The wheel bearings of a rail cart sit in cast housings that bolt up under a welded frame. Between each housing and the frame goes this pad, which has to give a true seat although the frame has warped in welding.

Interfaces, from the middle of the housing's sole:
- Sole 270 long and 54 wide; two M16 bolts 220 apart, which reach 18.6 mm above the sole.
- A 10 x 20 mm dowel, 72 mm off the middle, standing 8 mm out of the pad.
- Frame underside 22 mm above the sole.
- A round bearing cover on one face of the housing rises 6 mm above the sole. The wheel turns 3 mm from the other face.

Load: 17 kN upward, and 5 kN sideways acting 70 mm below the sole. The four pads of an axle must finish in one plane and in line. 400 a year.

No weld shop holds four bearing seats in line, so the pad must be machined after the last weld and needs metal to spare. I cut it from 25 mm S235 plate by laser, drill and tap its two M16 holes, and weld it on. Then, in one setting, all the pads are faced to 22 mm and their dowel holes are drilled and reamed. A reamer follows the hole it finds, so a dowel hole drilled before welding would stay as far out of line as the weld left it.

The length follows the housing's foot, 270 mm. The width is 46, or 4 mm less than the sole on each side: the bearing cover stands higher than the sole and would otherwise touch the pad. The wheel's side gains the same room.

The M16 threads go right through. The bolts engage 18.6 mm, more than their diameter, and stay within the 22.

The dowel hole is reamed 10 mm for 12 mm of depth, with a slightly smaller drilled end below, so the dowel presses in and leaves 8 mm to place the housing.

CAD program (FreeCAD, mm):

```python
"""Housing pad. All eight are faced and reamed in one setting when the frame is welded, which brings the housings of each axle into line."""

import FreeCAD as App
import Part
from FreeCAD import Vector

PAD_T = 22
PAD_INSET = 4
FOOT_L = 270
FOOT_PITCH = 220
DOWEL = (10, 20)
DOWEL_AT = 72
DOWEL_SUNK = 12
REAM_STOCK = 0.2
HOUSING_W = 54

PAD_W = HOUSING_W - 2 * PAD_INSET


def pad_plate(stock):
    plate = Part.makeBox(FOOT_L, PAD_W, PAD_T + stock, Vector(-FOOT_L / 2, -PAD_W / 2, -stock))
    holes = [
        Part.makeCylinder(16 / 2, PAD_T + stock + 2, Vector(x, 0, -stock - 1))  # M16
        for x in (-FOOT_PITCH / 2, FOOT_PITCH / 2)
    ]
    return plate.cut(holes)


def dowel_hole(d, depth):
    """Reamed, and drilled a little deeper."""
    reamed = Part.makeCylinder(d / 2, depth)
    drilled = Part.makeCylinder((DOWEL[0] - REAM_STOCK) / 2, depth + 1)
    return reamed.fuse(drilled).removeSplitter()


part = pad_plate(0)
part = part.cut(dowel_hole(DOWEL[0], DOWEL_SUNK).translated(Vector(DOWEL_AT, 0, 0)))

result = part.removeSplitter()
Part.show(result)
```
